Please design the cover that closes the left end and the left part of the top of a bench-top screw feeder. It carries the controls and the air inlet.

Datum: x from the case's left face, y from its middle plane, z from the bench. The case runs from z = 30 to 270, and the top is open from x = 93.5. Flat side panels lie with their inner faces at y = ±88.5. M4 screws come through them at (x, z) = (39, 263) and (7, 158).

On top, at (x, y): a snap-in switch, body 12.7 x 19.1, at (30, 57); an M16 button at (30, 12); a display, 17 x 36, at (21.5, -46). On the end, at (y, z): a regulator bracket with M4 screws at (-34, 172) and (-6, 172), carrying 0.3 kg 30 mm out; an M14 air elbow at (-46, 52); an M4 earth terminal at (78, 234).

Dry room, white like the rest of the case. 400 a year.

The cover is one bend with openings, so I cut it from 1.5 mm DC01 sheet, fold it and powder coat it. The regulator's moment is only 3 N x 30 mm, which the sheet carries easily.

The face is 176.6 mm wide, leaving 0.2 mm to each side panel. The panels need something to screw to, so four tabs, 16 mm long, fold in from the edges between 2 mm reliefs. Their outer faces lie at y = ±88.5, flat on the panels.

Sheet of 1.5 mm holds only two turns of an M4 thread. The tabs and the regulator's seats therefore get 5.4 mm holes for clinch nuts. In the tabs the edge of the hole is 1.3 mm from the bend and would be pulled out of round, so these holes are drilled after folding. The six nuts and the M4 earth stud, which has a 4 mm hole, are pressed in before coating, because paint would narrow their holes by 0.2 mm. Their threads are masked, and so is the sheet round the stud on the inside, so that the earth lug lies on bare steel.

The switch opening is 13.0 x 19.4 mm, which leaves room for paint on its edges. The display window is 1 mm larger all round than the display.

The part in CadQuery (millimetres):

```python
"""Control cover."""

import cadquery as cq

CLINCH_HOLE = 5.4
WIDTH = 180
HEIGHT = 240
FOOT_H = 30
SKIN, PAINT, SEAM = 1.5, 0.1, 0.2
BOTTOM, TOP, INNER = FOOT_H, FOOT_H + HEIGHT, WIDTH / 2 - SKIN
OPENING = (93.5, 202)
TAB_DEPTH, TAB_END, TAB_INSET, RELIEF = 14, 8, 7, 2
CONTROL_TOP_X, CONTROL_END_Z = (39,), (158,)
CONTROL_SCREWS = [(x, TOP - TAB_INSET) for x in CONTROL_TOP_X] + [(TAB_INSET, z) for z in CONTROL_END_Z]
SWITCH_AT, SWITCH_BODY = (30, 57), (12.7, 19.1)
SWITCH_CUT = [size + 2 * PAINT + 0.1 for size in SWITCH_BODY]
BUTTON_AT, PANEL_THREAD = (30, 12), 16
KEYPAD_AT = (28, -46)
DISPLAY_X = -6.5
DISPLAY_SIZE = (17, 36)
REGULATOR_AT = (-30, -20, 174)
REGULATOR_SEAT = 30
REGULATOR_SCREW_Y = 14
REGULATOR_SCREW_DROP = 32
REGULATOR_BRACKET_Z = REGULATOR_AT[2] + REGULATOR_SEAT
REGULATOR_SCREWS = [(REGULATOR_AT[1] + side * REGULATOR_SCREW_Y, REGULATOR_BRACKET_Z - REGULATOR_SCREW_DROP) for side in (-1, 1)]
AIR_INLET_AT, AIR_INLET_THREAD = (-46, 52), 14
COVER_EARTH_AT = (78, 234)
BEND = 2 * SKIN  # outside radius of the bends


def tabs(body, plane, places):
    """Folds a tab in from both edges of a cover's face, between two reliefs; the side panels screw to it.

    The plane's x runs to the edge, its y into the cover, and the places count against its normal.
    """
    start, length = places[0] - TAB_END, places[-1] - places[0] + 2 * TAB_END
    root = INNER - 2 * SKIN - 1
    notch = (
        cq.Workplane(plane)
        .workplane(offset=RELIEF - start)
        .center((root + INNER) / 2, SKIN / 2)
        .rect(INNER - root, SKIN + 2)
        .extrude(-(length + 2 * RELIEF))
    )
    tab = (
        cq.Workplane(plane)
        .workplane(offset=-start)
        .moveTo(root, 0)
        .lineTo(INNER - BEND, 0)
        .tangentArcPoint((INNER, BEND), relative=False)
        .lineTo(INNER, TAB_DEPTH)
        .lineTo(INNER - SKIN, TAB_DEPTH)
        .lineTo(INNER - SKIN, BEND)
        .tangentArcPoint((INNER - BEND, SKIN), relative=False)
        .lineTo(root, SKIN)
        .close()
        .extrude(-length)
    )
    return body.cut(notch).cut(notch.mirror("XZ")).union(tab).union(tab.mirror("XZ"))


cover = (
    cq.Workplane("XZ")
    .moveTo(0, BOTTOM)
    .lineTo(0, TOP - BEND)
    .tangentArcPoint((BEND, TOP), relative=False)
    .lineTo(OPENING[0], TOP)
    .lineTo(OPENING[0], TOP - SKIN)
    .lineTo(BEND, TOP - SKIN)
    .tangentArcPoint((SKIN, TOP - BEND), relative=False)
    .lineTo(SKIN, BOTTOM)
    .close()
    .extrude(INNER - SEAM, both=True)
)
cover = tabs(cover, cq.Plane((0, 0, TOP), (0, 1, 0), (-1, 0, 0)), CONTROL_TOP_X)
cover = tabs(cover, cq.Plane((0, 0, 0), (0, 1, 0), (0, 0, -1)), CONTROL_END_Z)
cover = cover.cut(
    cq.Workplane("XZ", origin=(0, INNER, 0)).pushPoints(CONTROL_SCREWS).circle(CLINCH_HOLE / 2).extrude(2 * INNER)
)

top = cq.Workplane("XY", origin=(0, 0, TOP))
display = (
    top.center(KEYPAD_AT[0] + DISPLAY_X, KEYPAD_AT[1])
    .rect(DISPLAY_SIZE[0] + 2, DISPLAY_SIZE[1] + 2)
    .extrude(-SKIN)
    .edges("|Z")
    .fillet(1)
)
cover = (
    cover.cut(cq.Workplane("XY", origin=(*SWITCH_AT, TOP)).rect(*SWITCH_CUT).extrude(-SKIN))
    .cut(cq.Workplane("XY", origin=(*BUTTON_AT, TOP)).circle(PANEL_THREAD / 2 + 0.15).extrude(-SKIN))
    .cut(display)
)

cover = (
    cover.cut(cq.Workplane("YZ").pushPoints(REGULATOR_SCREWS).circle(CLINCH_HOLE / 2).extrude(SKIN))
    .cut(cq.Workplane("YZ").pushPoints([AIR_INLET_AT]).circle((AIR_INLET_THREAD + 0.3) / 2).extrude(SKIN))
    .cut(cq.Workplane("YZ").pushPoints([COVER_EARTH_AT]).circle(4 / 2).extrude(SKIN))  # earth stud
)

result = cover
```
